- Closes the gap between a display and the clear window in front of it, so that no dust settles in view.
- Display glass: 69.7 × 42.4 mm. Visible opening: 64.5 × 37.2 mm, 2.6 mm inside the glass edge on every side, with corners rounded by 0.5 mm.
- Window: 70.5 × 43.2 mm, parallel to the display, 1.0 mm in front of it. Tolerances can change that gap by 0.4 mm either way.
- The display must not be pressed hard, and must not rattle.
- It is fitted to the window first; the display then closes on it.
- Inside a sealed hand-operated panel, −20 to +50 °C.
- Quantity: 4,000 a year.

The gap may be anything from 0.6 to 1.4 mm, so the part has to be soft and always a little too thick. Open-cell urethane foam of 1.5 mm, in a soft grade, does that. It is squeezed by a third at the nominal gap, by 60 % at the tightest, and still touches at the widest, with 0.1 mm to spare. Foam sheet can be 0.15 mm thinner than its nominal size, so it must be ordered at 1.5 to 1.8 mm; the thickest is then squeezed by two thirds at the tightest gap. Closed cells would press too hard: at 60 % their trapped air rises to 2.5 times its pressure, and pushes with 0.15 N/mm² on the 433 mm² of this frame that meet the display, or 65 N.

The shape is a frame with the window's outline, 70.5 × 43.2 mm. Its opening is 65.7 × 38.4 mm, 0.6 mm clear of the visible field on each side. That keeps the edge out of sight: the die-cut opening varies by about 0.4 mm in width, or 0.2 mm a side, and the foam is laid by hand to about 0.3 mm, which leaves 0.1 mm to spare. With only 0.1 mm clear, up to 0.4 mm of foam could show. The opening's corners are rounded by 0.5 mm, like those of the visible field; rounded by 1 mm, they could reach 0.07 mm into view when all these errors add up. The border is 2.4 mm wide, about as narrow as such a frame can be and still be handled; with the display's smaller outline it would be 2.0 mm. The outer corners are rounded by 1 mm.

The foam is self-adhesive and stays on the window while the display is brought up. A steel-rule die cuts it from sheet, and such a die is cheap enough for this number.

The model, in CadQuery:

```python
"""Display cushion."""

import cadquery as cq

SCREEN = (-57, -11.7, 7.5, 25.5)
CUSHION_T = 1.5


def rectangle(x0, y0, x1, y1, r, thickness):
    return (
        cq.Workplane("XY")
        .center((x0 + x1) / 2, (y0 + y1) / 2)
        .rect(x1 - x0, y1 - y0)
        .extrude(thickness)
        .edges("|Z")
        .fillet(r)
    )


def grown(box, more):
    x0, y0, x1, y1 = box
    return x0 - more, y0 - more, x1 + more, y1 + more


# as large as the window; the opening's edge stays out of sight
gasket = rectangle(*grown(SCREEN, 3), 1, CUSHION_T).cut(
    rectangle(*grown(SCREEN, 0.6), 0.5, CUSHION_T)
)

result = gasket
```
